Behind a door's handle, a quarter turn of a spindle must lift a locking bar by 17 mm, evenly about the spindle's level, and stop dead at both ends. The spindle (the datum) is 10 mm thick and ends in two flats, 7 across and 5.8 long, below a shoulder, with an M5 thread in its end. The bar lies behind and has a level slot for a 6 mm hardened pin, with room for the pin's centre from 7.5 to 13 mm beside the axis. For the stops, a steel channel offers a 4 mm flange, 20 to 24 mm beside the axis, with a notch, open to the back, that ends 26 mm above and below it. Forcing the handle puts 18 Nm on the spindle; 2,500 a year.

A stroke of 17 mm over 90°, half above and half below the axis, fixes the pin's radius: 17/(2 × sin 45°) = 12 mm.

The stops shape the rest. The plate is a 37 mm square whose two far edges lie 26 mm from the axis. One meets the notch's lower end, and after a quarter turn the other meets the upper end. Contact is about 22 mm out, so 18 Nm presses with 820 N on 4 × 6 mm, or 34 MPa. The corner between these two edges is rounded by only 2 mm, to keep the whole flange in contact.

The flats are the hard spot: 18 Nm on two faces about 7 mm wide calls for 42CrMo4. The plate is 6 mm thick, 0.2 more than the flats, so the end screw clamps it against the shoulder.

It is laser cut, with 0.2 mm of play at the flats. The pin's hole is finished to 5.97 mm for a press fit, and the part is zinc plated with that hole masked.

The model, in FreeCAD:

```python
"""Crank."""

from math import cos, radians, sin
import FreeCAD as App
import Part
from FreeCAD import Vector

BLOCK = 6
SPINDLE_D = 10
SPINDLE_AF = 7
CRANK_R = 12
CRANK_PIN = 6
CRANK_BACK = 11
CRANK_REACH = 26
SWING = 90
PIN_U, STROKE, PIN_SEAT = CRANK_R * cos(radians(SWING / 2)), 2 * CRANK_R * sin(radians(SWING / 2)), CRANK_PIN - 0.03


def upright_edges(shape):
    edges = [e for e in shape.Edges if e.BoundBox.ZLength > BLOCK / 2]
    return sorted(edges, key=lambda e: e.CenterOfMass.x - e.CenterOfMass.y)


# Its pin swings 45 degrees each side of level; its two far edges are the lever's stops
side = CRANK_BACK + CRANK_REACH
part = Part.makeBox(side, side, BLOCK, Vector(-CRANK_BACK, -CRANK_REACH, -BLOCK))
part = part.makeFillet(8, upright_edges(part)[:-1])
part = part.makeFillet(2, upright_edges(part)[-1:])

spindle = Part.makeCylinder(SPINDLE_D / 2 + 0.1, BLOCK, Vector(0, 0, -BLOCK)).common(
    Part.makeBox(
        SPINDLE_AF + 0.2,
        2 * SPINDLE_D,
        BLOCK,
        Vector(-(SPINDLE_AF + 0.2) / 2, -SPINDLE_D, -BLOCK),
    )
)
pin_hole = Part.makeCylinder(PIN_SEAT / 2, BLOCK, Vector(PIN_U, -STROKE / 2, -BLOCK))

result = part.cut(spindle).cut(pin_hole)
Part.show(result)
```
